- Turns the sound back inside a short loudspeaker horn, so that a long path fits into a small bell.
- Datum: the bell's rear seat, on the horn's axis.
- Sound leaves a throat tube whose tip is 28 mm ahead of the datum. The tube is 9.4 mm inside and 12.4 outside there, and 13.4 outside at its foot.
- From the tip, the sound must run back along the tube, round this part's edge and forward to the mouth, through a passage that keeps widening.
- The bell's floor is at 2 mm. Its inside is about 57 mm wide at 8 mm and 62 mm at 20 mm; its mouth is at 52 mm.
- Three posts end at 8 mm, at radius 19, 120° apart, for M2.5 screws.
- Speech of 5 W, vibration, sun. 500 a year.

What counts here is the area the sound passes through. The tube's tip opens 69 mm². I place a cup over it, with its inner roof 8 mm beyond the tip and rounded by 7 mm to turn the flow.

Beside the tip the ring between tube and cup has about 350 mm², and at the cup's rim about 480 mm². The rim stands 6 mm above the bell's floor, which gives roughly 560 mm² round the edge before the sound turns forward into the bell. So the passage widens at each step.

The cup is 32 mm wide at the rim, 27 mm toward the closed end and 30 mm high, and ends 14 mm inside the mouth. Its sides slope by almost 5°, so it leaves the mould freely. Three lugs, 2 mm thick like the wall, reach out to the posts and leave the passage open between them. ASA is chosen for sunlight.

The part in CadQuery (millimetres):

```python
"""Horn reflector. The cup over the throat tube that folds the sound's path.

The rim and the lugs stand on z = 0, which is 8 mm ahead of the bell's rear seat; +z points to the mouth.
"""

import math
import cadquery as cq

WALL = 2
M25_CLEAR = 2.7
HORN_BOLT_R = 19
HORN_BOLTS = (60, 180, 300)
REFLECTOR_R = 16
REFLECTOR_HIGH = 30


def polar(radius, angle, across=0):
    a = math.radians(angle)
    return radius * math.cos(a) - across * math.sin(a), radius * math.sin(a) + across * math.cos(a)


HORN_POSTS = [polar(HORN_BOLT_R, a) for a in HORN_BOLTS]


def reflector_cup(inset):
    radius, high = REFLECTOR_R - inset, REFLECTOR_HIGH - inset
    return (
        cq.Workplane("XZ")
        .polyline([(0, 0), (radius, 0), (radius - 2.5, high), (0, high)])
        .close()
        .revolve(360, (0, 0), (0, 1))
        .faces(">Z")
        .edges()
        .fillet(9 - inset)
    )


outside, inside = reflector_cup(0), reflector_cup(WALL)
lugs = (
    cq.Workplane("XY")
    .polarArray(HORN_BOLT_R - 3, HORN_BOLTS[0], 360, len(HORN_BOLTS))
    .slot2D(6 + 7, 7)
    .extrude(WALL)
)
bolt_holes = cq.Workplane("XY").pushPoints(HORN_POSTS).circle(M25_CLEAR / 2).extrude(WALL)

result = outside.union(lugs).cut(inside).cut(bolt_holes)
```
